The walnut frame of a chessboard has four glued mitres. A hidden piece in each keeps the two rails level and the joint shut.

- Datum: the mitre plane, at the middle of the slots.
- Each rail has a slot 4.2 mm high and 8 mm deep. Its floor is an arc of 12.5 mm radius, centred 4.5 mm beyond the mitre plane, in the other rail.
- The part must never hold the mitre open, and surplus glue needs somewhere to go.
- Load: up to 200 N across the joint, up or down, when someone leans on one rail beside the corner.
- Indoors, with the seasons' changes in humidity.
- Needed: 240 a year, one for each corner.

Plywood suits this part because its crossed plies have no weak direction along the joint, as a solid slip could have. At 4 mm thick it leaves 0.2 mm in the slot for glue.

The outline follows the two slot floors: two arcs of 12 mm radius on the slots' own centres. That keeps it 0.5 mm off each floor, so the mitre closes first and spare glue has room. The result is a pointed oval, 22.2 mm long and 15 mm wide, that reaches 7.5 mm into each rail. A rectangle of that width would have to be much shorter to clear the curved floors.

In the mitre plane the section is 22.2 x 4 = 89 mm², so 200 N gives 2.2 MPa of shear on average, if the glued mitre takes none of it.

It is cut by laser from thin sheet. The dark edge does not matter, since it is glued on its faces and out of sight.

CAD program (FreeCAD, mm):

```python
"""Mitre spline."""

import FreeCAD as App
import Part
from FreeCAD import Vector

PLAY = 0.5                  # a side, on hidden edges that must not hold the mitres open
SPLINE_T = 4
SLOT_R = 12.5               # radius of the slot cutter
SLOT_D = 8                  # into each rail

# A small biscuit, bounded by the arcs of its two slots
spline = Part.makeCylinder(
    SLOT_R - PLAY, SPLINE_T, Vector(0, SLOT_R - SLOT_D, -SPLINE_T / 2)
).common(
    Part.makeCylinder(
        SLOT_R - PLAY, SPLINE_T, Vector(0, SLOT_D - SLOT_R, -SPLINE_T / 2)
    )
)

result = spline
Part.show(result)
```
